A souvenir keychain needs its main emblem, a lighthouse at least 50 mm tall that is also the grip by which the keys are pulled from a pocket; 10,000 are made a year, and the tooling must pay for itself in that time. It hangs from a closed ring of 1.4 mm round wire, 8 mm outside, which must swing freely at a point on the lighthouse's centre line, 58.5 mm above the middle of its foot, and which may pull upwards there with 49 N. The piece may be at most 35 mm wide and 3.5 mm thick and should weigh 15 to 25 g, and its coloured picture must stand up to keys, coins and sweat.

A flat picture with fine relief, needed 10,000 times, suits die-cast zinc, plated with copper and nickel. At 3 mm thick it weighs about 19 g; at 2 mm it would be about 12 g, too light.

Keys scrape whatever stands highest, so the enamel lies in cells 0.3 mm deep between raised metal lines. Masonry joints are 0.3 mm wide on top and wider at the root, since the cell walls slope 20°. The window frames are left standing in the tower's cell.

The outline is widest at the base, 31 × 7 mm, which gives the fingers a hold. Its edge drafts 2° both ways from a parting at mid-thickness.

The eyelet is 5.8 mm across with a 3 mm hole, so the 1.4 mm wire has 1.6 mm of play. It is 2.4 mm thick and rounded on both sides. A web 3 mm wide runs 1.5 mm down into the roof, and at 49 N this neck sees under 8 MPa in tension.

The part in FreeCAD (millimetres):

```python
"""Lighthouse."""

import math
import FreeCAD as App
import Part
from FreeCAD import Vector

THICK = 3
PARTING = THICK / 2  # the die parts in the middle of the edge
DRAFT = 2
CELL_DEPTH = 0.3
CELL_DRAFT = 20  # the flank of the die engraver's cutter
FLANK = CELL_DEPTH * math.tan(math.radians(CELL_DRAFT))
EDGE_R = 0.15
LINE = 0.3
RIM = 0.5  # from the outline to the cells; draft and edge radius leave a land as wide as a line
EYE_D, EYE_HOLE, EYE_R = 5.8, 3, 0.6
EYE_THICK, EYE_DRAFT = 2.4, 5
WEB_R = 0.4  # where the eyelet runs into its web
BASE_W, BASE_H, BASE_RIM = 31, 7, 0.7
TOWER_FOOT_W, TOWER_TOP_W = 22, 14.2
GALLERY_W, GALLERY_FOOT, GALLERY_TOP = 16.4, 42.5, 48.6
ARCH_R = 50  # the gallery's arcs all have this radius, each with its own centre on the axis; heights are taken on the axis
TOWER_CELL_TOP = 43.1
DECK_FOOT, DECK_TOP = 43.6, 44.3
ROOM_W, ROOM_FOOT, ROOM_TOP = 8.4, 44.7, 48.2
RAIL_CELL, RAIL_COLUMNS, RAIL_ROWS, RAIL_PITCH, RAIL_Y = (1.4, 0.85), (5.3, 7), 3, 1.2, 46.4
LANTERN_W, EAVES_W, EAVES_FOOT, EAVES_TOP = 9.4, 10, 51.7, 52.7
PEAK_W, PEAK = 2.2, 56
PANES = [(0.25, 2.35), (2.85, 4.2)]  # from x, to x
PANE_TOP, PANE_ARCH_R = 52.8, 16
ROOF_CELLS = [[(0.2, 53.2), (2.3, 53.1), (0.2, 55.8)], [(2.8, 53), (4.3, 52.6), (0.5, 55.9)]]
WINDOWS = [(-4.5, 26.2), (5.5, 19.9)]
WINDOW, WINDOW_PANE, WINDOW_PITCH, WINDOW_GRID = (3.6, 5.3), (1.3, 0.9), (1.65, 1.25), (2, 4)
CORNER_R, CELL_R = 0.3, 0.2
EYE_Y = 58.5
LIGHTHOUSE_WEB = (3, 4)  # width, and length from the centre of the eyelet down into the roof
MASONRY = [  # centre lines of the raised joints: the courses, then the uprights
    [(-7.1, 40.5), (-6.2, 40.6), (-5.4, 40.3), (-4.3, 40.3), (-3.3, 40.1)],
    [(-5.8, 38.2), (-4.6, 38.2), (-3.5, 38.4), (-1.8, 38.1), (-0.1, 38.3), (1.6, 38.6), (2.9, 38.3)],
    [(-0.9, 36.6), (0.7, 36.7), (3.3, 36.5), (5.2, 36.8), (7.5, 36.4)],
    [(-7.8, 33.9), (-6.3, 33.9), (-4.7, 34.3), (-3.5, 34.6), (-1.3, 34.2), (1, 34.5), (2.5, 34.3), (5.1, 34.6)],
    [(-1.6, 32.6), (-0.7, 32.9), (1.4, 32.3), (3.8, 32.6), (4.8, 32.4)],
    [(3, 29.8), (4, 29.9), (5, 30)],
    [(-0.6, 28.1), (0.5, 28.3), (2, 27.9), (3.3, 27.6), (5.1, 27.9), (6.3, 27.7)],
    [(3.5, 26.4), (4.4, 26.1), (5.7, 26.2), (6.8, 26.5), (8.6, 26.4)],
    [(-1.9, 24.8), (-1.1, 24.6), (0.5, 24.7), (1.8, 24.7), (2.9, 24.9), (4, 24.7)],
    [(-7.5, 21.4), (-6.5, 21.6), (-4.4, 21.2), (-1.6, 21.2), (1.4, 21.4)],
    [(-3.9, 18.9), (-2, 18.9), (-0.4, 18.8)],
    [(-9.7, 16.8), (-8.6, 16.8), (-7.4, 16.5), (-4.6, 16.2), (-1.9, 16.2), (-0.4, 16.5), (1.1, 16.2)],
    [(-0.9, 15.2), (0.6, 15), (3.3, 15.1), (5.4, 14.6), (6.7, 14.7), (7.8, 14.7)],
    [(-7.6, 11.4), (-6.3, 11.3), (-4.2, 11.6), (-2.5, 11.9), (-0.1, 11.4), (2.1, 11.2), (4.5, 12), (6, 11.6)],
    [(-5.4, 9.4), (-3.7, 9.1), (-1.4, 9.4), (0.3, 9.2)],
    [(-5.4, 40.3), (-5.7, 39.4)], [(2.3, 41.2), (2.6, 40), (2.5, 39.4)], [(3, 37.5), (3.2, 36.5)],
    [(-3.3, 36.8), (-3.5, 35.8), (-3.5, 34.6)], [(-5.2, 32.8), (-5.4, 31.7), (-5.4, 30.5)],
    [(2.7, 30.9), (3, 29.8), (2.6, 27.8)], [(5.8, 26.2), (5.9, 24)], [(0.7, 26.9), (0.6, 25.9), (0.6, 24.7)],
    [(-4, 21.2), (-3.9, 19.1), (-3.9, 17.6)], [(2.8, 15.1), (3.1, 13.8), (3, 13)], [(6.7, 15.9), (6.7, 14.7)],
    [(2.1, 11.2), (2.4, 10), (2.3, 8.6)],
]
UP = Vector(0, 0, 1)


def line(start, end):
    """A straight edge."""
    return Part.LineSegment(start, end).toShape()


def arc(start, middle, end):
    """An arc through three points."""
    return Part.Arc(start, middle, end).toShape()


def spline(points):
    """A smooth curve through the points."""
    curve = Part.BSplineCurve()
    curve.interpolate(points)
    return curve


def band(points, top, floor):
    """A round-ended band along a curve through the points, as wide as given at the charm's face and at the cells' floor."""
    curve = spline([Vector(x, y, 0) for x, y in points])
    centre = curve.toShape()
    length = curve.length()
    steps = [
        curve.parameterAtDistance(length * k / (2 * len(points)), curve.FirstParameter)
        for k in range(2 * len(points) + 1)
    ]
    sections = []
    for z, half in ((THICK - CELL_DEPTH, floor / 2), (THICK, top / 2)):
        spine = [centre.valueAt(t) + UP * z for t in steps]
        ahead = [centre.tangentAt(t) * half for t in steps]
        left = [p + Vector(-a.y, a.x, 0) for p, a in zip(spine, ahead)]
        right = [p + Vector(a.y, -a.x, 0) for p, a in zip(spine, ahead)]
        sections.append(Part.Wire([
            spline(right).toShape(),
            arc(right[-1], spine[-1] + ahead[-1], left[-1]),
            spline(left[::-1]).toShape(),
            arc(left[0], spine[0] - ahead[0], right[0]),
        ]))
    return Part.makeLoft(sections, True, True)


def rounded(outline, radius):
    """A face with all the corners of its outline rounded."""
    block = Part.Face(outline).extrude(Vector(0, 0, -1))
    uprights = [edge for edge in block.Edges if edge.BoundBox.ZLength > 0.5]
    block = block.makeFillet(radius, uprights)
    return max(block.Faces, key=lambda face: face.CenterOfMass.z)


def inset(face, distance, z):
    """The outline of a face without sharp corners, drawn in all round and lifted to z."""
    outline = face.OuterWire.OrderedEdges
    starts, middles = [], []
    for edge in outline:
        first, last = edge.ParameterRange
        half = (first + last) / 2
        inward = distance
        probe = edge.valueAt(half) + UP.cross(edge.tangentAt(half)) * 0.01
        if face.distToShape(Part.Vertex(probe))[0] > 0.005:  # the edge runs clockwise
            inward = -distance
        begin = last if edge.Orientation == "Reversed" else first
        for t, points in ((begin, starts), (half, middles)):
            points.append(edge.valueAt(t) + UP.cross(edge.tangentAt(t)) * inward + UP * z)
    edges = []
    for edge, start, middle, end in zip(outline, starts, middles, starts[1:] + starts[:1]):
        if isinstance(edge.Curve, Part.Line):
            edges.append(line(start, end))
        else:
            edges.append(arc(start, middle, end))
    return Part.Wire(edges)


def tapered(face, *sections):
    """A solid with sloping walls on a face, through sections (z, distance drawn in)."""
    return Part.makeLoft([inset(face, distance, z) for z, distance in sections], True, True)


def sunk(cell):
    """The room of one cell, with sloping walls."""
    return tapered(cell, (THICK - CELL_DEPTH, FLANK), (THICK, 0))


def drafted(outline, thick, angle, edge_r, hole=0):
    """A round-edged slab about the parting, drafted both ways from it, with a hole at the origin if wanted."""
    lean = thick / 2 * math.tan(math.radians(angle))
    slab = tapered(outline, (PARTING, 0), (PARTING + thick / 2, lean))
    if hole:
        slab = slab.cut(Part.makeCone(hole / 2, hole / 2 + lean, thick / 2, Vector(0, 0, PARTING)))
    top = max(slab.Faces, key=lambda face: face.CenterOfMass.z)
    slab = slab.makeFillet(edge_r, top.Edges)
    return slab.fuse(slab.mirror(Vector(0, 0, PARTING), UP))


def eyelet(web):
    """A charm's eyelet, about the origin, in one with the web that ties it to the plate."""
    half, length = web[0] / 2, web[1]
    # centre of the radius between ring and web, and where it meets the ring
    x = half + WEB_R
    y = -math.sqrt((EYE_D / 2 + WEB_R) ** 2 - x**2)
    k = EYE_D / 2 / (EYE_D / 2 + WEB_R)
    # middle of that radius
    centre = Vector(x, y, 0)
    towards = Vector(half, y, 0) - centre + centre * k - centre
    middle = centre + towards * (WEB_R / towards.Length)
    lug = Part.Wire([
        arc(Vector(-half, -length, 0), Vector(0, -length - half, 0), Vector(half, -length, 0)),  # the foot is buried in the plate
        line(Vector(half, -length, 0), Vector(half, y, 0)),
        arc(Vector(half, y, 0), middle, Vector(x * k, y * k, 0)),
        arc(Vector(x * k, y * k, 0), Vector(0, EYE_D / 2, 0), Vector(-x * k, y * k, 0)),
        arc(Vector(-x * k, y * k, 0), Vector(-middle.x, middle.y, 0), Vector(-half, y, 0)),
        line(Vector(-half, y, 0), Vector(-half, -length, 0)),
    ])
    return drafted(Part.Face(lug), EYE_THICK, EYE_DRAFT, EYE_R, EYE_HOLE)


def sag(x, radius=ARCH_R):
    """How far an arch has dropped at x."""
    return radius - math.sqrt(radius**2 - x**2)


def arched_cell(left, right, foot, top, top_r=ARCH_R):
    """A cell with upright sides between two arches."""
    middle = (left + right) / 2
    lower = [Vector(x, foot - sag(x), 0) for x in (left, middle, right)]
    upper = [Vector(x, top - sag(x, top_r), 0) for x in (right, middle, left)]
    cell = Part.Wire([arc(*lower), line(lower[-1], upper[0]), arc(*upper), line(upper[-1], lower[0])])
    return rounded(cell, CELL_R)


def polygon(corners):
    """A closed outline through the corners."""
    return Part.makePolygon([Vector(x, y, 0) for x, y in corners + corners[:1]])


def rectangle(width, height, radius):
    """A rounded rectangle about the origin."""
    x, y = width / 2, height / 2
    return rounded(polygon([(-x, -y), (x, -y), (x, y), (-x, y)]), radius)


def tower_room():
    """The room of the tower's wall, with the window frames and the masonry's joints left standing."""
    foot, top = TOWER_FOOT_W / 2 - RIM, TOWER_TOP_W / 2 - RIM
    foot_left, foot_right = Vector(-foot, BASE_H, 0), Vector(foot, BASE_H, 0)
    top_left, top_right = [Vector(x, TOWER_CELL_TOP - sag(top), 0) for x in (-top, top)]
    wall = Part.Wire([
        line(foot_left, foot_right),
        line(foot_right, top_right),
        arc(top_right, Vector(0, TOWER_CELL_TOP, 0), top_left),
        line(top_left, foot_left),
    ])
    frame = tapered(rectangle(*WINDOW, CORNER_R), (THICK - CELL_DEPTH, -FLANK), (THICK, 0))
    frames = [frame.translated(Vector(x, y, 0)) for x, y in WINDOWS]
    joints = [band(joint, LINE, LINE + 2 * FLANK) for joint in MASONRY]
    return sunk(rounded(wall, CORNER_R)).cut(frames + joints)


# outline: round the base and tower, along the railing, over the lantern and roof
lower = [
    (BASE_W / 2, 0), (BASE_W / 2, BASE_H), (TOWER_FOOT_W / 2, BASE_H),
    (TOWER_TOP_W / 2, GALLERY_FOOT), (GALLERY_W / 2, GALLERY_FOOT),
    (GALLERY_W / 2, GALLERY_TOP - sag(GALLERY_W / 2)),
]
upper = [
    (LANTERN_W / 2, GALLERY_TOP - sag(LANTERN_W / 2)), (LANTERN_W / 2, EAVES_FOOT),
    (EAVES_W / 2, EAVES_TOP), (PEAK_W / 2, PEAK),
]
rail_x = (LANTERN_W + GALLERY_W) / 4
rails = [
    arc(*[Vector(side * x, GALLERY_TOP - sag(x), 0) for x in (GALLERY_W / 2, rail_x, LANTERN_W / 2)])
    for side in (1, -1)
]
outline = Part.Wire([
    *Part.makePolygon([Vector(x, y, 0) for x, y in [(-x, y) for x, y in lower[::-1]] + lower]).Edges,
    rails[0],
    *Part.makePolygon([Vector(x, y, 0) for x, y in upper + [(-x, y) for x, y in upper[::-1]]]).Edges,
    rails[1],
])

# roof, lantern and railing, in pairs
pairs = [sunk(rounded(polygon(corners), CELL_R)) for corners in ROOF_CELLS]
pairs += [sunk(arched_cell(left, right, GALLERY_TOP, PANE_TOP, PANE_ARCH_R)) for left, right in PANES]
cells = pairs + [cell.mirror(Vector(0, 0, 0), Vector(1, 0, 0)) for cell in pairs]
rail_cell = sunk(rectangle(*RAIL_CELL, CORNER_R))
for x in [side * column for side in (1, -1) for column in RAIL_COLUMNS]:
    for row in range(RAIL_ROWS):
        y = RAIL_Y - sag(x) + (row - (RAIL_ROWS - 1) / 2) * RAIL_PITCH
        tilt = -math.degrees(math.asin(x / ARCH_R))
        cells.append(rail_cell.rotated(Vector(0, 0, 0), UP, tilt).translated(Vector(x, y, 0)))

# watch room, gallery deck, window panes and base
cells.append(sunk(arched_cell(-ROOM_W / 2, ROOM_W / 2, ROOM_FOOT, ROOM_TOP)))
cells.append(sunk(arched_cell(RIM - GALLERY_W / 2, GALLERY_W / 2 - RIM, DECK_FOOT, DECK_TOP)))
pane = sunk(rectangle(*WINDOW_PANE, CORNER_R))
columns, rows = WINDOW_GRID
for x, y in WINDOWS:
    for column in range(columns):
        for row in range(rows):
            dx = (column - (columns - 1) / 2) * WINDOW_PITCH[0]
            dy = (row - (rows - 1) / 2) * WINDOW_PITCH[1]
            cells.append(pane.translated(Vector(x + dx, y + dy, 0)))
base = sunk(rectangle(BASE_W - 2 * BASE_RIM, BASE_H - 2 * BASE_RIM, CELL_R))
cells.append(base.translated(Vector(0, BASE_H / 2, 0)))

lighthouse = (
    drafted(rounded(outline, CORNER_R), THICK, DRAFT, EDGE_R)
    .fuse(eyelet(LIGHTHOUSE_WEB).translated(Vector(0, EYE_Y, 0)))
    .cut(cells)
    .cut(tower_room())
)

result = lighthouse
Part.show(result)
```
